A vacuum pump that hangs by its inlet has its lower bearing fed with oil from this part, which also closes the housing from below and is exchanged there with the pump in place. It holds 4 ml of oil in three felt rings, each 32 mm outside and 5 mm thick, and a 3 mm wick that wipes the shaft's oil nut. From the housing's downward seal face, a 41 mm bore leads 6 mm up to a retaining nut, an O-ring of 2 mm cord lies in a recess 46.2 mm across and 1.5 mm deep around that bore, four M4 threads sit on a 54 mm circle, the shaft's end hangs 11 mm down, and there is room 68 mm across and 19 mm down; room air presses from outside, and 2,000 are needed a year besides spares.

Exchange from below decides the seal. An O-ring squeezed on a flat face lets go as soon as the screws are out, while one around a spigot would have to be dragged from its bore. The flange is 62 mm across and 4 mm thick, so it covers the O-ring and takes the heads of the M4 screws.

The cup is 32 mm inside, to suit the felts. Its floor lies 12 mm below the seal face, 1 mm clear of the shaft's end. The rim stands 5.5 mm above the face, so the cup is 17.5 mm deep. Felts and wick make 18 mm, so the top felt meets the retaining nut and the pack can't shift. Outside, the rim is 40.9 mm and centres the wick on the oil nut.

Air pushes the cartridge up with about 0.1 x 1,590 = 159 N, which helps the screws. In the 3 mm floor that makes 0.75 x 0.1 x (16 / 3)² = 2 MPa, so 6061 turned from bar is plenty.

The model, in build123d:

```python
"""Oil cartridge."""

from build123d import *

RING_PLAY = 0.1
CORE_END = -42
CARTRIDGE = 41
CARTRIDGE_T = 4
CARTRIDGE_CIRCLE = 54
OIL_ROOM = 32
OIL_FLOOR = -54


def section(*corners):
    """Half section of a turned piece from its corners: (diameter, height) or (diameter, height, chamfer)."""
    points = [Vector(c[0] / 2, c[1]) for c in corners]
    outline = []
    for before, p, after, corner in zip(points[-1:] + points, points, points[1:] + points[:1], corners):
        outline += [p + (q - p).normalized() * corner[2] for q in (before, after)] if corner[2:] else [p]
    with BuildSketch(Plane.XZ) as half:
        Polygon(*outline, align=None)
    return half.sketch.face()


def oil_cartridge_section():
    floor, spigot = OIL_FLOOR - CORE_END, CARTRIDGE - RING_PLAY
    return section((0, floor - 3), (38, floor - 3, 1), (38, -CARTRIDGE_T), (62, -CARTRIDGE_T, 0.5), (62, 0),
                   (spigot, 0), (spigot, 5.5, 0.5), (OIL_ROOM, 5.5, 0.5),
                   (OIL_ROOM, floor), (0, floor))


with BuildPart() as cartridge:
    revolve(oil_cartridge_section())
    with PolarLocations(CARTRIDGE_CIRCLE / 2, 4, 45):
        Hole(2.25)

result = cartridge.part
```
